Design the last gear of a toy gearbox, which is also half of its slip clutch. It sits free on a 2.5 mm axle, against a disc that is fast on the axle. Take that disc's face as zero.

The disc has eight radial grooves, 0.73 mm deep, with 45 degree flanks, 0.66 mm wide at the bottom. They run from a radius of 4.2 mm to its edge at 6.5 mm. A coil spring round the axle, 3.9 mm outside, presses the gear down with 11 N; its lower end must rest at 3.2 mm. Above 0.1 N m the gear must ride over the grooves in either direction.

An acetal pinion drives it 3:1: 10 teeth, module 0.5, shifted +0.4, 10.2 mm away, from 0 to 6.2 mm. Another wheel passes over it at 6.2 mm. Greased; 300,000 a year.

The gear has to carry 0.1 N m and survive being dragged over the clutch's grooves. I choose moulded nylon 6, which is tough and runs well on acetal.

It has 30 teeth, 5 mm wide. At 10.2 mm centres they need no shift; at 10 mm they would, and each tooth would be 0.15 mm thinner. The tooth force is 13 N. Bending at the root is 6 × 13 × 0.9 / (5 × 0.89²) = 18 MPa.

Underneath, eight ridges 0.7 mm high with 45 degree flanks fill the grooves, alike for both directions. When they ride over, the gear rises 0.7 mm to 5.7 mm. It stays in full mesh and 0.5 mm under the passing wheel.

The top is recessed to a 1.8 mm web for even walls. A 5.4 mm hub in the recess seats the spring at 3.2 mm. The bore is 2.65 mm, free on the axle.

The part in CadQuery (millimetres):

```python
"""Output gear. Free on the axle: it drives by the ridges under it. The clutch spring stands on its hub."""

import math
import cadquery as cq

LEAD_IN = 0.3  # at the mouth of every bore
MODULE = 0.5
BACKLASH = 0.12
ROOT_FILLET = 0.12
WHEEL_TEETH = 30
AXLE = 2.5
OUTPUT_FACE = 5
CLUTCH_TEETH = 8
CLUTCH_RADII = (4.4, 6.4)
CLUTCH_HIGH = 0.7
CLUTCH_LAND = 0.6
OUTPUT_WEB = 1.8
OUTPUT_HUB = 3.2


def tan(degrees):
    return math.tan(math.radians(degrees))


def polar(radius, degrees):
    return radius * math.cos(math.radians(degrees)), radius * math.sin(math.radians(degrees))


def post(diameter, start, end, draft):
    """A round prism."""
    high = end - start
    cone = cq.Solid.makeCone(diameter / 2, diameter / 2 - high * tan(draft), high, cq.Vector(0, 0, start))
    return cq.Workplane(obj=cone)


def shaft_hole(diameter, start, end, lead=LEAD_IN):
    """A seat without draft, with a lead-in at both ends."""
    r = diameter / 2
    profile = [
        (0, start - 0.1),
        (r + lead + 0.1, start - 0.1),
        (r, start + lead),
        (r, end - lead),
        (r + lead + 0.1, end + 0.1),
        (0, end + 0.1),
    ]
    return cq.Workplane("XZ").polyline(profile).close().revolve(360, (0, 0), (0, 1))


def toothed(teeth):
    """The outline of an involute gear of 20 degrees with rounded roots, with a tooth on its X axis."""
    pitch, pressure = MODULE * teeth / 2, math.radians(20)
    base, root, tip = pitch * math.cos(pressure), pitch - 1.25 * MODULE, pitch + MODULE

    def half(radius):
        angle = math.acos(min(base / radius, 1))
        thick = MODULE * math.pi / 2 - BACKLASH / 2
        return math.degrees(thick / (2 * pitch) + math.tan(pressure) - pressure - math.tan(angle) + angle)

    start, flare = max(base, root + 2 * ROOT_FILLET), math.degrees(ROOT_FILLET / root)
    foot = half(start) + flare
    middle, bend = (start + tip) / 2, (root + start) / 2
    outline = cq.Workplane("XY").moveTo(*polar(root, -foot))
    for k in range(teeth):
        turn = 360 * k / teeth
        if k:
            outline = outline.lineTo(*polar(root, turn - foot))
        outline = (
            outline
            .threePointArc(polar(bend, turn - half(start) - flare / 4), polar(start, turn - half(start)))
            .threePointArc(polar(middle, turn - half(middle)), polar(tip, turn - half(tip)))
            .lineTo(*polar(tip, turn + half(tip)))
            .threePointArc(polar(middle, turn + half(middle)), polar(start, turn + half(start)))
            .threePointArc(polar(bend, turn + half(start) + flare / 4), polar(root, turn + foot))
        )
    return outline.close()


def clutch_teeth(inner, outer):
    """Ridges under Z = 0 that run outward, with flanks of 45 degrees."""
    land, wide = CLUTCH_LAND / 2, CLUTCH_LAND / 2 + CLUTCH_HIGH
    tooth = (
        cq.Workplane("YZ", origin=(inner, 0, 0))
        .polyline([(land, -CLUTCH_HIGH), (wide, 0), (-wide, 0), (-land, -CLUTCH_HIGH)])
        .close()
        .extrude(outer - inner)
    )
    return [tooth.rotate((0, 0, 0), (0, 0, 1), 360 * k / CLUTCH_TEETH) for k in range(CLUTCH_TEETH)]


gear = (
    toothed(WHEEL_TEETH)
    .extrude(OUTPUT_FACE)
    .cut(post(10.6, OUTPUT_WEB, OUTPUT_FACE + 1, -1))
    .union(post(5.4, OUTPUT_WEB, OUTPUT_HUB, 1))
)
for ridge in clutch_teeth(*CLUTCH_RADII):
    gear = gear.union(ridge)

result = gear.cut(shaft_hole(AXLE + 0.15, 0, OUTPUT_HUB))
```
